This piece is the abutment for a track's recoil spring. It closes the inside of a track beam crosswise and takes the spring's push lengthwise: 28 kN when the front wheel is driven fully back.

Heights are from the floor, widths from the beam's middle. The beam is an inverted channel of folded sheet: inner walls 79 mm to each side, inner top at 254 mm, inner corner radius 8 mm. Below 200 mm a 6 mm plate lines each wall, leaving 73 mm to each side. The spring's seat is a stiff disc of 85 mm, centred 206 mm high, with two M10 threads 30 mm to each side of its centre. A track roller turns nearby, its top at 158 mm.

Mud gets in. 120 a year.

A flat cross plate does this, laser-cut from 12 mm S355 and welded in.

Thickness comes from bending. The stiff seat presses at its rim, so each half of the 28 kN acts about 27 mm from the middle. Held only at the side walls, the plate would see 14 kN × 52 mm / 2,035 mm³ = 358 MPa across the bolt holes, right at the 355 MPa yield. The weld along the top and the built-in ends lower that; a load test has to show by how much. At 10 mm the same sum gives 515 MPa, so 12 mm stays.

The outline fits the channel: 158 mm wide above, 146 mm between the lining plates. The step lies 0.5 mm above their edges. The top corners are cut off by 10 mm to clear the bend. The lower edge, 160 mm high, stays above the roller.

Two 11 mm holes take the seat's M10 bolts.

The model, in CadQuery:

```python
"""Adjuster plate."""

import cadquery as cq

SIDES = (-1, 1)  # right, left
CLEAR = {4: 4.5, 5: 5.5, 6: 6.6, 8: 9, 10: 11, 12: 13.5, 14: 15.5, 16: 17.5}  # ISO 273, medium
BEAM_W = 170
BEAM_T = 6
BEAM_TOP = 260
BEAM_ENDS = (-550, 758)
FRONT_CHEEK = [(-14, 200, 10), (-6, 64, 30), (695, 64, 30), (748, 112, 30), (BEAM_ENDS[1], 134), (BEAM_ENDS[1], 186), (751, 200)]
CHEEK_GAP = BEAM_W - 4 * BEAM_T
ADJUSTER_Z = 206
ADJUSTER_PLATE_T = 12
ADJUSTER_BOLT = 30


def both_halves(half):
    return [*half, *((-c[0], *c[1:]) for c in reversed(half))]


inside, top, step = BEAM_W / 2 - BEAM_T, BEAM_TOP - BEAM_T, FRONT_CHEEK[0][1] + 0.5
result = (
    cq.Workplane("YZ")
    .polyline(both_halves([(CHEEK_GAP / 2, 160), (CHEEK_GAP / 2, step), (inside, step), (inside, top - 10), (inside - 10, top)]))
    .close()
    .pushPoints([(s * ADJUSTER_BOLT, ADJUSTER_Z) for s in SIDES])
    .circle(CLEAR[10] / 2)
    .extrude(-ADJUSTER_PLATE_T)
)
```
